Front cover for the drive housing of a robot thumb. Datum: the knuckle's centre; x across, y to the back, z to the tip.

- Frame inside: 29 mm wide, with two M1.6 threads along z at (±13.3, −16.7), in faces at z −49.
- Two sliders run along z inside, out to x ±11.7 and y −16.4, with 2.4 mm corners.
- Two belts run below the frame, forward to y −11.7, from z −62.4 to −65.4.
- Straight, the thumb's lower pad lies at y −22; the cover must not stand proud of it. Bent by 90 degrees, that pad's face comes down to z −22 over the cover's front.
- A rear cover, 34 mm wide, starts at y 4.6.
- The carrying arm leaves below: x ±12, top face at z −66.2, falling away forward of y −5. Leads pass it on the −x side, up to z −64.
- The thumb swings round the palm's edge, which comes as near as the line from (y −21, z −54) to (y −9.7, z −71.3).
- Handling loads only; indoors; 100 a year.

With only handling loads and a hundred a year, a printed PA12 shell with 1.5 mm walls does the work, painted afterwards.

The front stands at y −21, 1 mm behind the pad. Its top edge ends at z −22.5, which leaves 0.5 mm under the bent thumb. Behind y −8 the sides rise higher, beside the thumb, to cover the frame. Below z −52.3 the front slopes back, and so swings past the palm with 0.9 mm to spare.

The screws are the tight spot. They stand in the front corners, right beside the sliders, and must be driven along z. I sink a groove of 1.3 mm radius into each outer corner, open to the top, so a driver runs straight down it. The groove's own wall is 0.7 mm, which passes the slider's rounded corner by 0.4 mm. A printed part can stray by 0.3 mm, and a 0.9 mm wall would leave only about 0.2 mm. Its floor is a 1.5 mm seat with a 1.8 mm hole, to allow for printing tolerance.

Below, the floor is open up to z −62 for the arm and the belts. The opening's upper edge so lies 0.4 mm above the belts and 1.2 mm in front of them, which leaves 1.3 mm. The leads alone would let it end at z −63.4, but there it would stand only 0.3 mm in front of the belts, and a printed wall under a hand's pressure could touch them. The opening reaches x −14.5 on the leads' side but only 13 on the other. The rear edge stops 0.2 mm short of the rear cover.

The part in build123d (millimetres):

```python
"""Thumb front shell."""

import math
from typing import NamedTuple
from build123d import *

MICRO = 1.6
NOSE = 5.5
NOSE_PITCH = 0.5
STOP_X = (9.8, 13.2)
STOP_TOP = -7.5
HEAD_Y = 12
THUMB_HALF = 14.5
THUMB_FOOT = -66.2
HOOD_SCREW, CORNER_SCREW = (12.8, 16.5, -11.2), (13.3, -16.7, -49)  # where the housing's screws enter the thumb's frame, on its right
LIP_SCREW = (11.9, 9.2, STOP_TOP)  # of the rear cover only
WALL = 1.5
HOOD, HOOD_HOLE = 10, 4
PRINT_CLEAR = 1.8
CASE_HALF, CASE_FRONT, CASE_SEAM, CASE_BACK, CASE_TOP, CASE_BOTTOM, CASE_SHOULDER = 17, -21, 4.5, 32, STOP_TOP + WALL, -71.3, 4
X, Y, Z = Vector(1, 0, 0), Vector(0, 1, 0), Vector(0, 0, 1)
CUT = Mode.SUBTRACT
COARSE = {1.6: 0.35, 2: 0.4, 2.5: 0.45, 3: 0.5, 4: 0.7, 5: 0.8, NOSE: NOSE_PITCH, 6: 1, 8: 1.25}


def side(x):
    """Sketch in (y, z); extrudes toward +x."""
    return Plane.YZ.offset(x)


def front(y):
    """Sketch in (x, z); extrudes toward -y."""
    return Plane.XZ.offset(-y)


def plan(z):
    return Plane.XY.offset(z)


def plus(a, b):
    return (a[0] + b[0], a[1] + b[1])


def turned(p, angle):
    c, s = math.cos(math.radians(angle)), math.sin(math.radians(angle))
    return (p[0] * c - p[1] * s, p[0] * s + p[1] * c)


def heading(a, b=(0, 0)):
    return math.degrees(math.atan2(a[1] - b[1], a[0] - b[0]))


def strung(circles):
    """The face inside a string drawn anticlockwise round circles (u, v, r); a negative r makes a hollow, 0 a corner."""
    lines = []
    for a, b in zip(circles, circles[1:] + circles[:1]):
        way = heading(b, a) - math.degrees(math.asin((b[2] - a[2]) / math.dist(a[:2], b[:2])))
        lines.append((plus(a, turned((0, -a[2]), way)), plus(b, turned((0, -b[2]), way)), way))
    edges = []
    for (start, end, way), following in zip(lines, lines[1:] + lines[:1]):
        if math.dist(start, end) > 1e-5:
            edges.append(Edge.make_line(start, end))
        if math.dist(end, following[0]) > 1e-5:
            edges.append(Edge.make_tangent_arc(end, turned((1, 0), way), following[0]))
    return Face(Wire(edges))


def rounded(corners):
    """The face of an anticlockwise polygon (u, v), whose corners (u, v, r) are rounded."""
    circles = []
    for before, p, after in zip(corners[-1:] + corners[:-1], corners, corners[1:] + corners[:1]):
        bend = (heading(after, p) - heading(p, before) + 180) % 360 - 180
        r = math.copysign(p[2], bend) if len(p) > 2 else 0
        circles.append((*plus(p, turned((0, r / math.cos(math.radians(bend / 2))), heading(p, before) + bend / 2)), r))
    return strung(circles)


def both(half):
    """An outline that is symmetric about u = 0, from its right half, bottom to top."""
    return half + [(-p[0], *p[1:]) for p in half[::-1] if p[0]]


def span(u0, u1, v0, v1, r=0):
    u0, u1, v0, v1 = min(u0, u1), max(u0, u1), min(v0, v1), max(v0, v1)
    return rounded([(u0, v0, r), (u1, v0, r), (u1, v1, r), (u0, v1, r)])


def edges_at(part, axis, *places):
    """The edges that lie flat at these coordinates."""
    return [e for e in part.edges() if any(all(abs((e @ t).dot(axis) - v) < 1e-4 for t in (0, 0.3, 0.6, 1)) for v in places)]


class Bore(NamedTuple):
    """A hole from its mouth. kind: drilled, reamed, tapped (drawn at the major diameter) or flat (a counterbore); sink: its chamfer's diameter."""

    at: tuple
    way: Vector
    d: float
    depth: float
    kind: str = "drilled"
    sink: float = 0
    blind: bool = False

    @property
    def drill(self):
        return round(round(self.d * 20) / 20 - {"tapped": COARSE.get(self.d), "reamed": 0.15 if self.d < 4 else 0.2}.get(self.kind, 0), 2)

    @property
    def drilled_depth(self):
        return self.depth + self.blind * {"tapped": 2 * COARSE.get(self.d, 0), "reamed": 0.6}.get(self.kind, 0)


def bore(holes):
    """Cuts holes into the part that is being built."""
    for h in holes:
        lead = max(h.sink - h.d, 0) / 2
        section = [(0, 0), (h.d / 2 + lead, 0), *[(h.d / 2, lead)] * bool(lead), (h.d / 2, h.depth)]
        if h.drilled_depth > h.depth:
            section += [(h.drill / 2, h.depth), (h.drill / 2, h.drilled_depth)]
        section.append((0, h.drilled_depth + 0.3 * h.drill * h.blind))
        plane = Plane(origin=h.at, z_dir=h.way)
        revolve(plane * Face(Wire.make_polygon([(r, 0, z) for r, z in section])), Axis(h.at, h.way), mode=CUT)


def paired(p):
    """A point and its mirror image in x."""
    return [(s * p[0], *p[1:]) for s in (-1, 1)]


POST_DEPTH = 3.5
HOOD_HOLES = [Bore(p, -Y, 2, 5, "tapped", blind=True) for p in paired(HOOD_SCREW)]
LIP_HOLES = [Bore(p, -Z, MICRO, 3.3, "tapped", blind=True) for p in paired(LIP_SCREW)]
CORNER_HOLES = [Bore(p, -Z, MICRO, POST_DEPTH, "tapped") for p in paired(CORNER_SCREW)]


def case_form(wall):
    """The thumb housing's outer body, or with wall the room in it, in the thumb's frame."""
    half, face, back, bottom = CASE_HALF - wall, CASE_FRONT + wall, CASE_BACK - wall, CASE_BOTTOM + wall
    with BuildPart() as form:
        with BuildSketch(side(-half)):
            add(rounded([(face, -52.3 + 0.3 * wall, 6 - wall), (-8.7 + 0.55 * wall, bottom, 5 - wall), (back, bottom, 5.5 - wall), (back, -25, 25 - wall), (back - 11.5, 20), (face, 20)]))
        extrude(amount=2 * half)
        fillet([e for e in edges_at(form, X, -half, half) if (e @ 0.5).Z < 19], 3.2 - wall)
    return form.part


def case_top(wall):
    """The thumb housing from behind: round shoulders that blend into the hood."""
    half, r, valley = CASE_HALF - wall, CASE_SHOULDER - wall, 3.2
    shoulder, hollow = (CASE_HALF - CASE_SHOULDER, CASE_TOP - CASE_SHOULDER, r), (CASE_HALF - CASE_SHOULDER, CASE_TOP + valley + 0.01, -valley - wall)
    return strung(both([(half, CASE_BOTTOM - 1, 0), shoulder, hollow, (0, 0, HOOD - wall)]))


CASE_SEAT, SCOOP_WALL, CASE_LIP, LIP_TOP, CASE_NOTCH = 1.5, 0.9, 10, CASE_TOP - 0.2, -22.5
HOOD_SCOOP, CORNER_SCOOP = 2.1, 1.3
CORNER_WALL = 0.7  # of the corner screws' grooves; passes the sliders by 0.4


def scoops(x, v, r, lean):
    """Outlines of the two grooves that lead out of the housing's edges from screws at (-x, v) and (x, v)."""
    return [strung([(*a, r), (*b, r)]) for a, b in zip(paired((x, v)), paired(plus((x, v), turned((8, 0), lean))))]


back = False

with BuildPart() as outer:
    add(case_form(0))
    with BuildSketch(front(CASE_BACK)):
        add(case_top(0))
    extrude(amount=CASE_BACK - CASE_FRONT, mode=Mode.INTERSECT)
with BuildPart() as room:
    add(case_form(WALL))
    with BuildSketch(front(CASE_BACK)):
        add(case_top(WALL))
    extrude(amount=CASE_BACK - CASE_FRONT, mode=Mode.INTERSECT)
    with BuildSketch(front(HOOD_SCREW[1])):  # walls of the scoops, whose ends bear on the frame
        add(scoops(*HOOD_SCREW[::2], HOOD_SCOOP + SCOOP_WALL, 25))
    extrude(amount=-20, mode=CUT)
    with BuildSketch(plan(CORNER_SCREW[2])):
        add(scoops(*CORNER_SCREW[:2], CORNER_SCOOP + CORNER_WALL, -45))
    extrude(amount=40, mode=CUT)
with BuildPart() as shell:
    add(outer.part)
    add(room.part, mode=CUT)
    with BuildSketch(side(-CASE_HALF)):  # trims the top to z -6.2; the hood behind y 12.2 is the rear cover's
        add(span(CASE_FRONT - 1, HEAD_Y + 0.2, LIP_TOP, 20))
    extrude(amount=2 * CASE_HALF, mode=CUT)
    with BuildSketch(plan(CASE_NOTCH)):  # open for the bending thumb and the rods that move it; the lips behind y 4.5 are the rear cover's
        add(rounded(both([(THUMB_HALF + 0.3, CASE_FRONT - 1), (THUMB_HALF + 0.3, -9), (STOP_X[1], -2), (STOP_X[1], CASE_SEAM), (CASE_LIP, CASE_SEAM), (CASE_LIP, HEAD_Y + 0.2)])))
    extrude(amount=30, mode=CUT)
    with BuildSketch(side(-CASE_HALF)):
        if back:
            add(span(CASE_SEAM + 0.1, CASE_BACK, CASE_BOTTOM, 20))
        else:  # with the round notch beside the sliders
            add(rounded([(CASE_FRONT - 1, CASE_BOTTOM), (CASE_SEAM - 0.1, CASE_BOTTOM), (CASE_SEAM - 0.1, CASE_TOP), (-8, CASE_TOP, 2), (-8, CASE_NOTCH, 4), (CASE_FRONT - 1, CASE_NOTCH)]))
    extrude(amount=2 * CASE_HALF, mode=Mode.INTERSECT)
    if back:
        with BuildSketch(front(HOOD_SCREW[1] + CASE_SEAT)):
            add(scoops(*HOOD_SCREW[::2], HOOD_SCOOP, 25))
        extrude(amount=-20, mode=CUT)
        bore([Bore(h.at, Y, 2.3, CASE_SEAT) for h in HOOD_HOLES])
        bore([Bore(h.at, Z, PRINT_CLEAR, WALL) for h in LIP_HOLES])
        bore([Bore((0, CASE_BACK, 0), -Y, HOOD_HOLE, 10), *[Bore((x, CASE_BACK - 4, CASE_BOTTOM - 1), Z, 2, 4) for x in (-2.7, 2.7)]])
    else:
        with BuildSketch(plan(CORNER_SCREW[2] + CASE_SEAT)):
            add(scoops(*CORNER_SCREW[:2], CORNER_SCOOP, -45))
        extrude(amount=40, mode=CUT)
        with BuildSketch(front(CASE_SEAM)):  # opening for the arm and the leads; ends above the belts
            add(span(-THUMB_HALF, THUMB_HALF - 1.5, CASE_BOTTOM - 1, THUMB_FOOT + 4.2))
        extrude(amount=25, mode=CUT)
        bore([Bore(h.at, Z, PRINT_CLEAR, CASE_SEAT) for h in CORNER_HOLES])

result = shell.part
```
